Right shell of a toy water cannon, split on its vertical mid-plane. Datum: barrel axis; u forward, w up, mm.
- It sits on a flat top at w -25. Lugs from below, 8 wide and 3 thick, take 2.2 screws at (3, -16), head on the right, and (25, -20), head on the left; each lug stands on its head's side of the mid-plane.
- Pump: plate 26 square at u 14.7 to 20.1, centred on w -4. Its motor, 20 x 15 x 25, lies behind u 10.2, axis 4 right of the mid-plane.
- A 5 mm suction tube leaves downward at u 33.
- The pump's leads end in a plug, which goes down through the floor into a 6.4 mm socket at u -10, on the mid-plane.
- Nozzle: flange 8.2 x 1.9 at u 122, body 5 mm, out at the front.
- A ring with a 12.2 bore goes over the tip at u 120 to 125.
- A 49 mm drum cover is cemented on top, u -44 to 33.
- A collar is cemented under the barrel, u 44.4 to 59.8; its 2.9 mm peg stands up into the barrel's wall at u 49.4, on the mid-plane.
- 50 N downward at u 110.
- Splashed; 50,000 a year.

Pump, motor and hoses are laid in sideways, so this half is an open tray whose ribs form their seats: a cradle for the can, a slot for the pump plate and a stop behind the motor. Injection moulded ABS forms all of it in one pull and cements to the drum cover.

The box is 56 mm long and 37.5 mm high. Ahead of it the barrel has a radius of 14.7 mm and a 1.6 mm wall. With both halves working, 50 N at u 110 bends it by 3,300 N·mm at u 44, or about 4 MPa. The vertical split doesn't weaken it in that direction.

Bosses meet the lugs, so the same screws close the shells and hold the cannon down. Two more screws close the barrel at u 61 and 74. Near the tip the shells trap the nozzle's flange, and a 12 mm seat takes the ring. Louvres and bolt heads dress the outside.

CAD program (CadQuery, mm):

```python
"""Right cannon half."""

import math
import cadquery as cq

CORE_DRAFT = math.tan(math.radians(0.6))  # ribs, bosses and bores
SMALL_SCREW = dict(d=2.2, head=4.2, high=1.8, pilot=1.75, clear=2.4, boss=4.4)
CAN_D = 20.1
CAN_FLATS = 15.1
CAN_L = 25
GROOVE_W = 0.7
GROOVE_DEEP = 0.4
GUN_WALL = 1.6
BOX_BACK, BOX_FRONT, BOX_LOW, BOX_TOP, BOX_HALF = -18, 38, -25, 12.5, 25
DRUM_R, DRUM_BACK, DRUM_FRONT = 24.5, -19, 33
BARREL_R = 14.7
RING_FROM = 120
RING_SEAT = 6
MUZZLE = 130
BARREL = [(DRUM_FRONT, DRUM_R, 0), (40, 22.6, 7), (44, BARREL_R, 0), (79, BARREL_R, 8), (85, 11, 1.5), (94, 12.4, 14), (102, 9.6, 0), (102.4, 9, 0),
          (RING_FROM, 7.6, 0), (RING_FROM, RING_SEAT, 0), (128, RING_SEAT, 2), (MUZZLE, 4.7, 0)]
MUZZLE_RECESS = (7.2, 1.2)  # diameter, depth
BARREL_ROOM = [(DRUM_FRONT - 3, 22.9), (35, 22.2), (39, 19.4), (42.6, 13.1), (77, 13.1), (84, 9.5), (94, 10.3), (101, 7.6), (118.4, 6), (118.4, 4.4), (124, 4.4)]
LUG_SCREWS = [(3, -16, 3, -1), (25, -20, 3, 1)]
BARREL_SCREWS = [(61, 7, 0, -1), (74, -9.5, 0, -1)]
GUN_SCREWS = LUG_SCREWS + BARREL_SCREWS
BOLTS = [(u, w) for u in (-13, 32.5) for w in (-16.5, 7.8)]
LOUVRE_U, LOUVRE_PITCH, LOUVRE_LEAN = -7, 12, 17
COLLAR_U = 44.4
PUMP_U = 10.2
PUMP_W = -4
PUMP_MODULE = 0.8
PUMP_Z = 10
PUMP_GAP = PUMP_MODULE * PUMP_Z / 2  # from the mesh to each gear, and to each port
PUMP_TOP = 6.94
PUMP_COVER = 3
PUMP_HALF = 13
BARB_L = 6
TUBE_D = 5
TUBE_BEND = 7
DIP_U = PUMP_U + PUMP_TOP + PUMP_COVER + BARB_L + TUBE_BEND

# The half is modelled lying down: u along X, w along Y, and Z out from the parting plane.


def oblong(x0, x1, y0, y1, r=0):
    return [(x0, y0, r), (x1, y0, r), (x1, y1, r), (x0, y1, r)]


def outline(corners, inset=0, z=0):
    """A wire through corners (x, y, radius), anticlockwise if moved in by inset."""
    spots, runs = [cq.Vector(c[0], c[1], z) for c in corners], []
    for k, here in enumerate(spots):
        come, go = (here - spots[k - 1]).normalized(), (spots[(k + 1) % len(spots)] - here).normalized()
        turn = math.atan2(come.cross(go).z, come.dot(go))
        inward = cq.Vector(0, 0, 1).cross(come + go).normalized()
        here = here + inward * (inset / math.cos(turn / 2))
        if r := corners[k][2]:
            r = max(r - math.copysign(1, turn) * inset, 0.3)
            reach, bulge = r * abs(math.tan(turn / 2)), math.copysign(r / math.cos(turn / 2) - r, turn)
            runs.append((here - come * reach, here + inward * bulge, here + go * reach))
        else:
            runs.append((here,))
    edges = []
    for run, after in zip(runs, runs[1:] + runs[:1]):
        if len(run) == 3:
            edges.append(cq.Edge.makeThreePointArc(*run))
        edges.append(cq.Edge.makeLine(run[-1], after[0]))
    return cq.Wire.assembleEdges(edges)


def stack(corners, *levels):
    """A drafted prism: the outline lofted through levels (z, inset)."""
    return cq.Workplane(obj=cq.Solid.makeLoft([outline(corners, inset, z) for z, inset in levels], True))


def brick(x0, x1, y0, y1, z0, z1):
    return cq.Workplane("XY", origin=(x0, y0, z0)).box(x1 - x0, y1 - y0, z1 - z0, centered=False)


def rod(plane, d, start, length):
    """A cylinder from start along the normal of the plane."""
    return cq.Workplane(plane, origin=start).circle(d / 2).extrude(length)


def post(d, tip, root, x=0, y=0):
    """A boss, or a cored hole, of d at its tip, which widens to its root."""
    high = root - tip
    return cq.Workplane(obj=cq.Solid.makeCone(d / 2, d / 2 + CORE_DRAFT * high, high, cq.Vector(x, y, tip), cq.Vector(0, 0, 1)))


def rib(x0, x1, y0, y1, tip, root):
    return stack(oblong(x0, x1, y0, y1), (tip, 0), (root, -CORE_DRAFT * (root - tip)))


def turned(*profile, arc=360):
    """A body of revolution about Z through (r, z) or (r, z, corner radius)."""
    wire = outline([(*p, 0)[:3] for p in profile]).moved(cq.Location(cq.Plane.named("XZ")))
    return cq.Workplane("XZ").add(wire).toPending().revolve(arc, (0, 0, 0), (0, 1, 0))


def pilot(screw, end, x=0, y=0, lead=0.3):
    """The cored hole that a tapping screw forms its thread in, with d in its middle and a lead-in at its mouth."""
    r, flare = screw["pilot"] / 2, CORE_DRAFT * end / 2
    return turned((0, 0), (r + flare + lead, 0), (r + flare, lead), (r - flare, end), (0, end)).translate((x, y, 0))


def stroke(a, b, width, z0, z1):
    """A straight groove or bead from a to b."""
    du, dw = b[0] - a[0], b[1] - a[1]
    return (
        cq.Workplane("XY")
        .box(math.hypot(du, dw) + 2 * width / 3, width, z1 - z0, centered=(True, True, False))
        .rotate((0, 0, 0), (0, 0, 1), math.degrees(math.atan2(dw, du)))
        .translate(((a[0] + b[0]) / 2, (a[1] + b[1]) / 2, z0))
    )


def toward(start, far, angle):
    return start[0] + far * math.cos(math.radians(angle)), start[1] + far * math.sin(math.radians(angle))


def gun_box(wall=0):
    """The right half of the breech box."""
    corners = [(BOX_BACK, BOX_LOW, 3), (BOX_FRONT, BOX_LOW, 2.5), (BOX_FRONT, BOX_TOP, 2.5), (BOX_BACK, BOX_TOP, 3)]
    box = stack(corners, (0, wall), (BOX_HALF - wall, wall + CORE_DRAFT * (BOX_HALF - wall)))
    return box if wall else box.faces(">Z").edges().fillet(0.9)


def about_barrel(profile):
    """The right half of a body of revolution about the barrel, through (u, radius, corner radius)."""
    corners = [(profile[0][0], 0, 0), *[(*p, 0)[:3] for p in profile], (profile[-1][0], 0, 0)]
    return cq.Workplane("XY").add(outline(corners)).toPending().revolve(180, (0, 0, 0), (1, 0, 0))


def drum(wall=0):
    r = DRUM_R - wall
    return (
        cq.Workplane("XY")
        .moveTo(DRUM_BACK - r, 0)
        .threePointArc((DRUM_BACK - r * math.sqrt(0.5), r * math.sqrt(0.5)), (DRUM_BACK, r))
        .lineTo(DRUM_FRONT, r)
        .lineTo(DRUM_FRONT, 0)
        .close()
        .revolve(180, (0, 0, 0), (1, 0, 0))
    )


def gun_room(grow=0):
    end_u, end_r = BARREL_ROOM[-1]
    barrel = about_barrel([(u, r + grow) for u, r in BARREL_ROOM[:-1]] + [(end_u + grow, end_r + grow)])
    return gun_box(GUN_WALL - grow).union(barrel)


FLOOR_SLOTS = [(-14.5, 9), (19.5, DIP_U)]  # the pedestal's lugs stand up through these
side = -1

pump_from, pump_to = PUMP_U + PUMP_TOP - 2.4, PUMP_U + PUMP_TOP + PUMP_COVER
fittings = cq.Workplane("XY")
for u, w, thick, head in GUN_SCREWS:
    fittings = fittings.union(post(6.8, thick, BOX_HALF, u, w) if side == head else post(SMALL_SCREW["boss"], 0, BOX_HALF, u, w))
u, w, thick, head = LUG_SCREWS[1]
fittings = fittings.union(rib(u - 1.9, u + 1.9, BOX_LOW, w, thick + 0.2, BOX_HALF))  # ties this boss to the floor
motor_back = (PUMP_U - CAN_L, PUMP_W, PUMP_GAP)
motor = rod("YZ", CAN_D, motor_back, CAN_L).intersect(
    cq.Workplane("YZ", origin=motor_back).rect(CAN_FLATS, 2 * CAN_D).extrude(CAN_L)
)
for u in (-8, 7):  # cradle of the pump's motor
    fittings = fittings.union(rib(u, u + 1.3, PUMP_W - 9.2, PUMP_W + 9.2, 6, BOX_HALF).cut(motor))
for u in (pump_from - 1.35, pump_to + 0.05):  # slot of the pump
    fittings = fittings.union(rib(u, u + 1.3, PUMP_W - 5, PUMP_W + 5, PUMP_HALF - 2, BOX_HALF))
fittings = (
    fittings
    .union(rib(pump_from - 1, pump_to + 1, PUMP_W - 0.7, PUMP_W + 0.7, PUMP_HALF, BOX_HALF))
    .union(rib(BOX_BACK, PUMP_U - CAN_L - 0.1, PUMP_W + 3.5, PUMP_W + 6.5, 4 + PUMP_GAP, BOX_HALF))  # stop behind the motor
    .union(about_barrel([(120.4, 5), (121.9, 5)]))
    .intersect(gun_room(GUN_WALL / 2))
)

half = gun_box().union(about_barrel(BARREL))
plate = stack([(22.5, 0.5, 2.5), (BOX_FRONT - 1.2, 0.5, 0.5), (BOX_FRONT - 1.2, BOX_TOP - 1.2, 1.5), (20.5, BOX_TOP - 1.2, 0.5)], (-0.1, 0), (0.5, 0.2))
half = half.union(plate.translate((0, 0, BOX_HALF)))  # corner plate
louvre = stack(oblong(-2.6, 2.6, -13, 13, 2.5), (-0.1, 0), (1.5, 0.5)).faces(">Z").edges().fillet(1.2)
louvre = louvre.rotate((0, 0, 0), (0, 0, 1), LOUVRE_LEAN)
for k in range(3):
    half = half.union(louvre.translate((LOUVRE_U + k * LOUVRE_PITCH, -5, BOX_HALF)))
for u, w in BOLTS:
    half = half.union(turned((0, -0.1), (3.3, -0.1), (3.1, 2.1, 0.9), (0, 2.1)).translate((u, w, BOX_HALF)))
    half = half.cut(stroke(toward((u, w), 4, 130), toward((u, w), 4, -50), 0.9, BOX_HALF + 1.3, BOX_HALF + 3))
# seams round the two lower bolts
half = half.cut(stroke((31, BOX_LOW + 1), (BOX_FRONT - 0.5, BOX_LOW + 9), GROOVE_W, BOX_HALF - GROOVE_DEEP, BOX_HALF + 0.01))
half = half.cut(
    turned((4.4, -GROOVE_DEEP), (4.4 + GROOVE_W, -GROOVE_DEEP), (4.4 + GROOVE_W, 0.01), (4.4, 0.01), arc=115)
    .rotate((0, 0, 0), (0, 0, 1), 205)
    .translate((*BOLTS[0], BOX_HALF))
)
half = half.cut(gun_room()).cut(drum(GUN_WALL)).union(fittings)
# for the nozzle
half = half.cut(rod("YZ", TUBE_D + 0.1, (119, 0, 0), MUZZLE + 1 - 119))
half = half.cut(rod("YZ", MUZZLE_RECESS[0], (MUZZLE - MUZZLE_RECESS[1], 0, 0), MUZZLE_RECESS[1] + 1))
half = half.cut(rod("ZX", TUBE_D + 0.6, (DIP_U, BOX_LOW - 1, 0), 4))
half = half.cut(rod("ZX", 3.1, (COLLAR_U + 5, -BARREL_R - 1, 0), 4))
for (start, end), (u, w, thick, head) in zip(FLOOR_SLOTS, LUG_SCREWS):
    half = half.cut(brick(start, end, BOX_LOW - 1, BOX_LOW + 2, -1, thick + 0.3 if side == head else 0.5))
half = half.cut(brick(FLOOR_SLOTS[0][0], -5, BOX_LOW - 1, BOX_LOW + 2.5, -1, 3.4))  # for the pump's plug
for u, w, thick, head in GUN_SCREWS:
    if side == head:
        half = half.cut(post(SMALL_SCREW["head"] + 0.4, thick + 2, BOX_HALF + 3, u, w))
        half = half.cut(rod("XY", SMALL_SCREW["clear"], (u, w, -1), 7))
    else:
        half = half.cut(pilot(SMALL_SCREW, 7.5, u, w))

result = half.rotate((0, 0, 0), (1, 0, 0), 90)
```
